At the rear of a gripper's turning motor, eleven thin leads come down from a slip ring to a plug on a round board. This part carries the slip ring's capsule and keeps plugs and spare lead from being flung about at 360 rpm. It also marks one angle per turn. Heights are from the board's upper face.

- Board: 23 mm across, 1 thick, with notches 2.2 wide and 1.8 deep at 30°, 150° and 270°. Through a fourth, 5.5 wide and 3.7 deep at 90°, five leads come up from the motor to a second plug; they reach radius 9.9. Plugs and their leads need 11 mm of height. M2 screws at x ±8.5 go down through it into the motor.
- Capsule: 12.5 mm across, 16.5 long, on the axis, leads at its lower end. The plug on them, 12.2 x 2.1 x 5.5 mm, is already fitted.
- Light barrier, fixed: slot 3 mm high, centred at 12.25, open from radius 12.5 to 16.5.
- Room: 27 mm bore up to 9.5, then 32 mm. The housing is lowered over the fitted part; on one side its bore is open, 25 mm wide, toward a neighbouring motor.

1,500 a year.

Three jobs meet in one place, so one moulding in glass-filled PBT does them all. It is a cup, open downward, that stands on the board. Its room is 11.5 mm high and 20.2 mm across at the mouth, with walls of 1.2 to 1.6 mm, and the loose lead folds up inside.

Three lugs in the board's notches keep it from turning. Two M2 screws run through solid pillars beside the room, so they clamp the board without crushing the cup.

On the lid two curved walls, 6 mm high, cradle the capsule, which is bonded in. They stop short at the sides, where the screw heads sit. A 10 mm hole between them lets the plug through endwise.

The lid is 1.5 mm thick and runs out on one side as a flag, 4 mm wide, to radius 15. It passes the barrier's slot with 0.75 mm above and below. While the housing is lowered, the flag must point to the bore's open side, as it is too long for the bore itself. Cup and cradle have 1° of draft.

The part in build123d (millimetres):

```python
"""Slip ring carrier. A cup that stands on the grip encoder's board, with three lugs in its notches. It shuts in the plugs and leads that turn,
cradles the slip ring, and breaks the light barrier once a turn with its flag."""

import math
from build123d import *

EDGE = 0.3
LEAD = 0.5  # fillet in the room's corners, beside the pillars
CLEAR = {2: 2.2, 2.5: 2.7, 3: 3.4}


def both_sides(*points):
    return [(side * x, y) for x, y in points for side in (1, -1)]


RING_EAR_W = 4.8
ENCODER_SCREWS = both_sides((8.5, 0))
ENCODER_D = 23
CARRIER_ROOM_D, CARRIER_ROOM_H, CARRIER_HOLE, CARRIER_DRAFT = 20.2, 11.5, 10, 1
LUG_R = 10.7
LUG_SIZE = (1, 2, 0.9)
LUGS = 3
LUG_START = 30
CRADLE_T, CRADLE_H, CRADLE_ARC, CRADLE_PLAY = 1.5, 6, 120, 0.1
FLAG_T = 1.5
FLAG_R = 15
FLAG_W = 4
SLIP_RING_D = 12.5
HANG = (Align.CENTER, Align.CENTER, Align.MAX)


def sink(d, depth):
    Cylinder(d / 2, depth, align=HANG, mode=Mode.SUBTRACT)


def above(z, points=((0, 0),)):
    """Places on a face that looks up."""
    return Locations(*[(x, y, z) for x, y in points])


def span(x, y, radius=0, mode=Mode.ADD):
    """A rectangle between two x and two y."""
    with Locations((sum(x) / 2, sum(y) / 2)):
        size = abs(x[1] - x[0]), abs(y[1] - y[0])
        RectangleRounded(*size, radius, mode=mode) if radius else Rectangle(*size, mode=mode)


def across(width):
    return -width / 2, width / 2


def corners(sketch):
    """The vertices at which an outline breaks."""
    def breaks(vertex):
        point = Vector(vertex)
        ways = [e.tangent_at(k) for e in sketch.edges() for k in (0, 1) if (e.position_at(k) - point).length < 1e-5]
        return len(ways) == 2 and ways[0].cross(ways[1]).length > 0.01
    return [v for v in sketch.vertices() if breaks(v)]


top, bore = CARRIER_ROOM_H + FLAG_T, SLIP_RING_D + CRADLE_PLAY
with BuildPart() as carrier:
    with BuildSketch(Plane.XY.offset(CARRIER_ROOM_H)) as lid:
        Circle(ENCODER_D / 2)
        span(across(FLAG_W), (-FLAG_R, 0))
        fillet(corners(lid), 1)
    extrude(amount=FLAG_T)
    with BuildSketch(Plane.XY.offset(CARRIER_ROOM_H)):
        Circle(ENCODER_D / 2)
    extrude(amount=-CARRIER_ROOM_H, taper=CARRIER_DRAFT)
    with BuildSketch() as room:
        Circle(CARRIER_ROOM_D / 2)
        with Locations(*[(2 * x, y) for x, y in ENCODER_SCREWS]):
            SlotCenterToCenter(2 * ENCODER_SCREWS[0][0], RING_EAR_W, mode=Mode.SUBTRACT)
        fillet(corners(room), LEAD)
    extrude(amount=CARRIER_ROOM_H, taper=CARRIER_DRAFT, mode=Mode.SUBTRACT)
    with BuildSketch(Plane.XY.offset(top)):
        for middle in (90, 270):
            SlotArc(Edge.make_circle((bore + CRADLE_T) / 2, start_angle=middle - CRADLE_ARC / 2, end_angle=middle + CRADLE_ARC / 2), CRADLE_T)
    extrude(amount=CRADLE_H, taper=CARRIER_DRAFT)
    chamfer(carrier.edges().group_by(Axis.Z)[-1], EDGE)
    with PolarLocations(LUG_R, LUGS, LUG_START):
        Box(*LUG_SIZE, align=HANG)
    with above(top):
        sink(CARRIER_HOLE, FLAG_T)
    with above(top, ENCODER_SCREWS):
        sink(CLEAR[2], FLAG_T)
    with above(CARRIER_ROOM_H, ENCODER_SCREWS):
        Cone(CLEAR[2] / 2 + CARRIER_ROOM_H * math.tan(math.radians(CARRIER_DRAFT)), CLEAR[2] / 2, CARRIER_ROOM_H, align=HANG, mode=Mode.SUBTRACT)

result = carrier.part
```
